We need the lid of a robot cat's hard body, under foam and fur. Take the table as z = 0, the neck's nod axis as y = 0, y rearward, in mm.

It closes a lower shell at z = 48, whose oval rim is 100 wide and runs from y = 13 to 111. That shell offers four posts with 1.6 pilots for 2 mm screws, topped at z = 34, at (±36, 25) and (±41, 79). At the front, both halves together form the round seat, 65 across on the axis x = 0, z = 48, on which a knit neck sleeve is tied behind y = 11.

Wires inside reach z = 70 on the centre line; the fur's inner face lies at z = 99.5. Two touch leads with one shared plug, about 4.3 x 2.6, must pass through the top near y = 58.5. Lifted by its back, the cat hangs from this part: 340 g, or 3.3 N. Indoor use, 30,000 a year.

With only 3.3 N to carry, a thin ABS moulding is enough: 1.3 mm walls, domed to a flat top at z = 89. That clears the wires by more than 17 mm and leaves about 10 mm for foam above.

The joint must not slip sideways, so a skirt 1.2 mm thick laps 2 mm down over the lower rim with 0.15 mm of play. It stops short at the collar, where the half ring with its 0.9 mm bead continues the sleeve's seat.

The posts lie far below the top. Four wells of 4.6 mm bore lead down to them, so ordinary 8 mm screws can be driven from above; 1.6 mm of floor under each head leaves 6.4 mm of thread in the post. A 9 mm hole in the crown passes the touch plug. Everything draws along z: the mould's core forms the collar's bore, and pins form the wells.

The model, in build123d:

```python
"""Upper shell."""

from functools import cache
from math import copysign, cos, hypot, pi, radians, sin, tan
from build123d import *

ELECTRODES = {"brow": ((-24, 24), (-200, -46), (72, 200)), "chin": ((-28, 28), (-200, -46), (8, 27)), "shoulder": ((-36, 36), (29, 56), (60, 200)), "rump": ((-36, 36), (61, 98), (60, 200))}
BACK_HOLE_D = 9
AXIS_Z = 48  # the twist axis (along y) and the nod axis (along x) cross at y = 0
WALL = 1.3
RIB = 1.1
DRAFT = 0.6
SHELL_DRAFT = 1.5
LIP_H, LIP_T, LIP_GAP = 2, 1.2, 0.15  # a skirt on one shell laps over the rim of the other
CLEAR_D = 2.4
WELL_D = 4.6
BODY_PLANE, BODY_RIM = Plane((0, 58, AXIS_Z)), (50, (45, 3.5), (53, 2.55))
UPPER = (44, 2.2, 41)
CROWN_Z = AXIS_Z + UPPER[2]
BODY_SCREWS, BODY_WELL_Z = [(-36, 25), (36, 25), (-41, 79), (41, 79)], 34
COLLAR_R, COLLAR_Y, COLLAR_BEAD, COLLAR_BACK = 32.5, 9.5, 0.9, 33  # both body shells end in a beaded collar, on which the sleeve is tied
PLATE = 1.6
UP = (Align.CENTER, Align.CENTER, Align.MIN)


def turns(points):
    """Angles once round, starting at -135 degrees."""
    return [2 * pi * (j / points - 0.375) for j in range(points)]


def round_rim(rim, v):
    """The point at the angle v on a rim: half width, then (reach, fullness) to either side."""
    reach, n = rim[2] if sin(v) > 0 else rim[1]
    r = (abs(cos(v)) ** n + abs(sin(v)) ** n) ** (-1 / n)
    return Vector(rim[0] * r * cos(v), reach * r * sin(v))


def ring(spots):
    return Wire([Edge.make_spline(spots, periodic=True, parameters=list(range(len(spots) + 1)))])


def zone(x=(-200, 200), y=(-200, 200), z=(-200, 200)):
    """A block between these limits."""
    return Solid.make_box(x[1] - x[0], y[1] - y[0], z[1] - z[0], Plane((x[0], y[0], z[0])))


def oval(rim, inset=0.0, z=0.0, size=1.0, slope=0.0):
    """A rim's outline at height z, scaled by size, and inset by a wall that leans as size changes by slope a millimetre."""
    def drawn_in(e):
        return e * size - inset * hypot(1, e * slope)

    smaller = (drawn_in(rim[0]), *[(drawn_in(reach), n) for reach, n in rim[1:]])
    return ring([round_rim(smaller, v) + (0, 0, z) for v in turns(32)])


@cache
def tub(rim, profile, side, inset):
    """Half a core, from its rim on z = 0 to its flat floor. With an inset it is the room inside, which runs on past the rim."""
    depth, full, floor = profile

    def size(h):
        return (1 - (max(h, 0) / depth) ** full) ** (1 / full) - tan(radians(SHELL_DRAFT)) * h / rim[0]

    start = -LIP_H - 1 if inset else 0
    levels = [start + (floor - inset - start) * sin(k / 13 * 1.2) / sin(1.2) for k in range(14)]
    return Solid.make_loft([oval(rim, inset, side * h, size(h), (size(h + 0.01) - size(h)) / 0.01) for h in levels])


def upper_core(inset=0):
    return BODY_PLANE.location * tub(BODY_RIM, UPPER, 1, inset)


def peg(d, tip, root):
    """A round post along z with draft: d across at z = tip, wider toward z = root."""
    way = copysign(1, root - tip)
    return Solid.make_cone(d / 2, d / 2 + abs(root - tip) * tan(radians(DRAFT)), abs(root - tip), Plane((0, 0, tip), z_dir=(0, 0, way)))


BACK_LEAD_Y = (ELECTRODES["shoulder"][1][1] + ELECTRODES["rump"][1][0]) / 2


def skirt(plane, rim, more=0):
    """The band round a shell's rim, as a full disc."""
    return Solid.extrude(plane * Face(oval(rim, -LIP_GAP - LIP_T - more, -LIP_H)), plane.z_dir * (LIP_H + WALL + more))


def rebate(plane, rim):
    """Room in the skirt for the other shell's rim."""
    return Solid.extrude(plane * Face(oval(rim, -LIP_GAP)), plane.z_dir * -2 * LIP_H)


def along_neck(d, start, end):
    return Solid.make_cylinder(d / 2, end - start, Plane((0, start, AXIS_Z), z_dir=(0, 1, 0)))


def collar(low, high):
    """The part between these heights of the beaded collar, as a full body."""
    with BuildPart() as whole:
        with BuildSketch(Plane.XY.offset(AXIS_Z)):
            bead = COLLAR_R + COLLAR_BEAD
            Polygon((0, COLLAR_Y), (COLLAR_R - WALL - 0.5, COLLAR_Y), (bead, COLLAR_Y + 0.15), (bead, COLLAR_Y + 0.7), (COLLAR_R, COLLAR_Y + 1.3), (COLLAR_R, COLLAR_BACK), (0, COLLAR_BACK), align=None)
        revolve(axis=Axis((0, 0, AXIS_Z), (0, 1, 0)))
        add(zone(z=(low, high)), mode=Mode.INTERSECT)
    return whole.part


def collar_bore(start=0, more=0):
    return along_neck(2 * (COLLAR_R - WALL + more), start, COLLAR_BACK + 1)


with BuildPart() as shell:
    add(upper_core())
    add(skirt(BODY_PLANE, BODY_RIM))
    add([rebate(BODY_PLANE, BODY_RIM), zone((-COLLAR_R - 0.4, COLLAR_R + 0.4), (0, COLLAR_BACK), (0, AXIS_Z))], mode=Mode.SUBTRACT)
    add(collar(AXIS_Z, 200))
    add(upper_core(WALL), mode=Mode.SUBTRACT)
    add(collar_bore(), mode=Mode.SUBTRACT)
    for spot in BODY_SCREWS:  # wells, which carry the screws down to the lower shell's bosses
        well = Pos(spot) * peg(WELL_D + 2 * RIB, BODY_WELL_Z, CROWN_Z)
        add((well & upper_core(WALL / 2)) + (well & zone(z=(0, AXIS_Z))))
    with Locations(*BODY_SCREWS):
        add(peg(WELL_D, BODY_WELL_Z + PLATE, CROWN_Z), mode=Mode.SUBTRACT)
        Cylinder(CLEAR_D / 2, AXIS_Z, align=UP, mode=Mode.SUBTRACT)
    with Locations((0, BACK_LEAD_Y, CROWN_Z)):
        Hole(BACK_HOLE_D / 2, 2 * WALL)

result = shell.part
```
